This is the bottom of a control cabinet of about 120 kg that stands on a steel deck. Datum is the cabinet's middle. The walls, 2 mm sheet, stand on your part and are welded to it; outside they measure 536 mm in x and 604 mm in y, with 40 mm bevels at the corners.

The deck offers M10 threads at x = ±200, y = ±234, and a cable opening of 120 × 300 mm centred on (110, 0). The mains cable enters at (150, 200) through an M25 gland, whose nut needs 37 mm below; the deck has a 50 mm hole for it there. At (−10, −130) an M6 earth screw sits in the deck; its ring terminal reaches 27 mm sideways, and a fitter must get at it from inside. Three M6 earth studs get welded on at x = −10, y = −40, 40 and 120. Forty cabinets a year, indoors.

The floor ties the thin walls together and takes the four screws, so it is thicker than they are: S235 plate, 5 mm. It stays flat although a 120 × 300 mm opening takes out part of it, and it gives the earth studs a solid base to weld to. No folds are needed, so laser cutting finishes it.

Its outline is that of the walls, 536 × 604 mm with 40 mm bevels, so they are welded along its edge. The cable opening repeats the deck's, with 20 mm corner radii for an edge trim. The gland sits in a 25.2 mm hole, 37 mm from that opening and 60 mm from the nearest screw, so nut and screw head don't meet.

Over the deck's earth screw there is a 70 mm hole. It leaves 8 mm round the terminal's reach and lets a hexagon key in. Four 11 mm holes take the M10 screws.

CAD program (build123d, mm):

```python
"""Cabinet floor."""

import math
from functools import cache
from types import SimpleNamespace as Sizes
from build123d import *

PITCH = {3: 0.5, 4: 0.7, 5: 0.8, 6: 1, 8: 1.25, 10: 1.5, 12: 1.75, 16: 2, 20: 2.5}
CLEARANCE = {3: 3.4, 4: 4.5, 5: 5.5, 6: 6.6, 8: 9, 10: 11, 12: 13.5, 16: 18}
COUNTERBORE = {3: 6, 4: 8, 5: 10, 6: 11, 8: 15, 10: 18, 12: 20, 16: 28}
EDGE = 0.5
WAYS = {"+X": (1, 0, 0), "-X": (-1, 0, 0), "+Y": (0, 1, 0), "-Y": (0, -1, 0), "+Z": (0, 0, 1), "-Z": (0, 0, -1)}
CUT = Mode.SUBTRACT


def point(axis, level, u=0, v=0):
    """The point at that level along an axis; u and v are the other two coordinates, in the order x, y, z."""
    return {"X": (level, u, v), "Y": (u, level, v), "Z": (u, v, level)}[axis[-1]]


def facing(way, level, at=(0, 0)):
    """The place whose z looks that way."""
    return Plane(point(way, level, *at), (0, 1, 0) if way[-1] == "X" else (1, 0, 0), WAYS[way]).location


def grid(us, vs):
    return [(u, v) for u in us for v in vs]


def corners(wide, high, about=(0, 0)):
    return grid((about[0] - wide / 2, about[0] + wide / 2), (about[1] - high / 2, about[1] + high / 2))


def both(half):
    """An outline from its half on the side of +u."""
    return [*half, *[(-p[0], *p[1:]) for p in half[::-1]]]


def rectangle(u0, u1, v0, v1, r=0):
    return [(u0, v0, r), (u1, v0, r), (u1, v1, r), (u0, v1, r)]


def square(wide, high, r=0, about=(0, 0)):
    return rectangle(about[0] - wide / 2, about[0] + wide / 2, about[1] - high / 2, about[1] + high / 2, r)


def disc(d, about=(0, 0)):
    return square(d, d, d / 2, about)


def holes(way, level, at, d, depth, kind="drill", through=True, seat=None):
    """Like holes whose mouths look one way from one level. seat: diameter and depth of a counterbore."""
    return Sizes(way=way, level=level, at=at, d=d, depth=depth, kind=kind, through=through, seat=seat)


def clear(way, level, at, thread, depth, sunk=0):
    return holes(way, level, at, CLEARANCE[thread], depth, seat=(COUNTERBORE[thread], sunk) if sunk else None)


def below(h, depth):
    """The level that lies so deep under the mouths."""
    return h.level - depth * sum(WAYS[h.way])


CABINET = Sizes(size=(536, 604), high=1122, bevel=40, leg=56, turn=20, sheet=2, floor=5, roof=8, eyes=corners(440, 488), tower=(-67, 77),
                bolts=corners(400, 468), inlet=(120, 300, 20), inlet_at=(110, 0), plate=(380, -170, 4), door_bar=(30, 6), mains=(150, 200),
                earths=grid([-10], (-40, 40, 120)), deck_earth=(-10, -130), door_earth=(0, 120))
CABINET_PLAN = both([(CABINET.size[0] / 2 - CABINET.bevel, -CABINET.size[1] / 2, 4), (CABINET.size[0] / 2, CABINET.bevel - CABINET.size[1] / 2, 4),
                     (CABINET.size[0] / 2, CABINET.size[1] / 2 - CABINET.bevel, 4), (CABINET.size[0] / 2 - CABINET.bevel, CABINET.size[1] / 2, 4)])
CABINET_FLOOR_HOLES = clear("+Z", CABINET.floor, CABINET.bolts, 10, CABINET.floor)
GLAND = Sizes(thread=25, entry=12, flats=30, high=30, bore=14, nut=(32, 6))
CABINET_INLET = square(*CABINET.inlet, CABINET.inlet_at)


@cache
def face_of(points):
    edges, ends = [], []
    for before, (u, v, *radius), after in zip(points[-1:] + points[:-1], points, points[1:] + points[:1]):
        p = Vector(u, v)
        a, b = (Vector(*before[:2]) - p).normalized(), (Vector(*after[:2]) - p).normalized()
        if radius and radius[0]:
            half = math.radians(a.get_angle(b)) / 2
            run = radius[0] / math.tan(half)
            ends.append((p + a * run, p + (a + b).normalized() * (radius[0] / math.sin(half) - radius[0]), p + b * run))
        else:
            ends.append((p, None, p))
    for (start, middle, end), following in zip(ends, ends[1:] + ends[:1]):
        if middle is not None:
            edges.append(Edge.make_three_point_arc(start, middle, end))
        if (following[0] - end).length > 1e-6:
            edges.append(Edge.make_line(end, following[0]))
    return Face(Wire(edges))


def outline(points):
    """A face from corners (u, v) or (u, v, radius)."""
    return face_of(tuple(tuple(p) for p in points))


def prism(axis, shape, a, b, mode=Mode.ADD):
    """Extrudes an outline from level a to level b along an axis."""
    plane = {"X": Plane.YZ.offset(a), "Y": Plane.XZ.offset(-a), "Z": Plane.XY.offset(a)}[axis]
    face = outline(shape) if isinstance(shape, list) else shape
    return extrude(face.moved(plane.location), amount=b - a, dir=WAYS["+" + axis], mode=mode)


def drill(*sets, frame=Location()):
    """Cuts sets of holes. A blind thread has three pitches of core hole under it."""
    tools = []
    for h in sets:
        steps = [(h.d, h.depth), *([h.seat] if h.seat else [])]
        if h.kind == "tap" and not h.through:
            steps.append((h.d - PITCH[h.d], h.depth + 3 * PITCH[h.d]))
        for at in h.at:
            tools += [Solid.make_cylinder(d / 2, deep, Plane(facing(h.way, below(h, deep), at))) for d, deep in steps]
            if h.kind == "bore" and h.lead:
                tools.append(Solid.make_cone(h.d / 2, h.d / 2 + EDGE, EDGE, Plane(facing(h.way, below(h, EDGE), at))))
    add([tool.moved(frame) for tool in tools], mode=CUT)


def plate(plan, thick, *sets, windows=()):
    with BuildPart() as piece:
        prism("Z", plan, 0, thick)
        for window in windows:
            prism("Z", window, 0, thick, CUT)
        if sets:
            drill(*sets)
    return piece.part


result = plate(CABINET_PLAN, CABINET.floor, CABINET_FLOOR_HOLES, windows=[CABINET_INLET, disc(GLAND.thread + 0.2, CABINET.mains), disc(70, CABINET.deck_earth)])
```
